This part closes the base of a delivery robot and carries what stands above it. From the robot's centre (x left, y rearward), M6 posts meet it from below at (±160, ±92) and (±92, ±185), and wheel stops hang from it by M6 at (±147, 9). Two cable sleeves with 36 mm spigots enter at (±95, 70). M4 fixings are needed for the skirts and trim ring at (±70, ±251) and (±211, ±211), for a lidar at (±43, −195), and for mudguards below at (±201, −19) and (±201, 45). The skirts leave 268 mm from the centre along each axis and 320 mm on the diagonals. Either wheel stop may push up with 380 N. Its top shows in a dark slot. 2,000 a year.

Everything meets this part on one level, so it can be a flat plate, laser cut and never bent; only the holes for clinch nuts are drilled.

The wheel stop sets the thickness. It pushes almost midway between two posts 184 mm apart: 380 × 184/4 = 17.5 N m. If a strip 100 mm wide carries this, less the 6.6 mm hole, 4 mm of sheet sees about 70 MPa. That is well below the yield of 5052-H32, and leaves a margin for knocks. Steel would weigh nearly three times as much.

The outline is a rounded square, 264 mm from centre to edge, which follows the skirts. M6 screws pass through 6.6 mm holes, and the spigots have 0.4 mm of play. Skirts, ring and lidar are screwed from above, where no hand reaches a nut below, so their 5.4 mm holes take M4 clinch nuts. The mudguards get 4.5 mm clearance holes. Black powder coating hides the plate in the slot.

The model, in build123d:

```python
"""Deck, in its place in the robot: the origin lies on the floor, under the robot's centre."""

from build123d import *

DECK_Z, DECK_T, DECK_HALF = 196, 4, 264
DECK_TOP = DECK_Z + DECK_T
TRACK = 400
AXLE_Y = 13
BLOCK_X = 147
ROD_Y = -42
BUMP_Y = AXLE_Y - 4
MUDGUARD_CROWN = 44
SIDE_POST = (160, 92)
END_POST = (92, 185)
SLEEVE_X = 95
SLEEVE_Y = 70
SLEEVE_SPIGOT = 36
LIDAR_Y = -195
RING_WELLS = [(sx * x, sy * y) for sy in (-1, 1) for sx in (-1, 1) for x, y in ((70, 251), (211, 211))]
UP = (0, 0, 1)


def at(point, way=UP):
    """A place whose z points along way: for a screw, out of its head."""
    return Plane(point, z_dir=way).location


def rounded_square(half, front, back, corners=(0.48, 0.48)):
    """A plate's outline, of arcs that follow the skirts."""
    k = 0.937
    ring = [(k * half, -k * front), (half, 0), (k * half, k * back), (0, back), (-k * half, k * back), (-half, 0), (-k * half, -k * front), (0, -front)]
    face = Face(Wire([Edge.make_three_point_arc(ring[i], ring[i + 1], ring[(i + 2) % 8]) for i in range(0, 8, 2)]))
    for way, share in zip((-1, 1), corners):
        face = face.fillet_2d(round(share * half), [v for v in face.vertices() if abs(abs(v.X) - k * half) < 0.01 and v.Y * way > 0])
    return face


def holes(places, d, depth=12):
    """The holes under screws or in line with them."""
    return [Solid.make_cylinder(d / 2, depth + 0.5, Plane(place * Pos(0, 0, -depth))) for place in places]


def grid(x, y, about=(0, 0)):
    return [(about[0] + sx * x / 2, about[1] + sy * y / 2) for sx in (-1, 1) for sy in (-1, 1)]


def upright(points, z, way=UP):
    return [at((x, y, z), way) for x, y in points]


def within(parents, places):
    return [parent * place for parent in parents for place in places]


CLEAR = {2: 2.4, 3: 3.4, 4: 4.5, 5: 5.5, 6: 6.6, 8: 9}  # clearance holes
CLINCH_HOLE = {3: 4.2, 4: 5.4}
SIDE_POSTS, END_POSTS = (grid(2 * x, 2 * y) for x, y in (SIDE_POST, END_POST))
RODS, BUMP_POSTS = ([(s * BLOCK_X, y) for s in (1, -1)] for y in (ROD_Y, BUMP_Y))
MUDGUARDS = [Pos(s * (TRACK / 2 + 1), AXLE_Y) for s in (1, -1)]
MUDGUARD_HOLES = upright([(0, s * (MUDGUARD_CROWN - 12)) for s in (-1, 1)], DECK_TOP)
MUDGUARD_SCREWS = within(MUDGUARDS, MUDGUARD_HOLES)
SLEEVES = [(SLEEVE_X, SLEEVE_Y), (-SLEEVE_X, SLEEVE_Y)]  # power, signals
LIDAR_T = 1.5
LIDAR_FEET = upright([(s * 43, LIDAR_Y) for s in (-1, 1)], DECK_TOP + LIDAR_T)

with BuildPart() as deck:
    with BuildSketch(Plane.XY.offset(DECK_Z)):
        add(rounded_square(DECK_HALF, DECK_HALF, DECK_HALF))
        for points, d in ((SIDE_POSTS + END_POSTS + BUMP_POSTS, CLEAR[6]), (SLEEVES, SLEEVE_SPIGOT + 0.4), (RING_WELLS, CLINCH_HOLE[4])):
            with Locations(*points):
                Circle(d / 2, mode=Mode.SUBTRACT)
    extrude(amount=DECK_T)
    add(holes(LIDAR_FEET, CLINCH_HOLE[4]) + holes(MUDGUARD_SCREWS, CLEAR[4]), mode=Mode.SUBTRACT)

result = deck.part
```
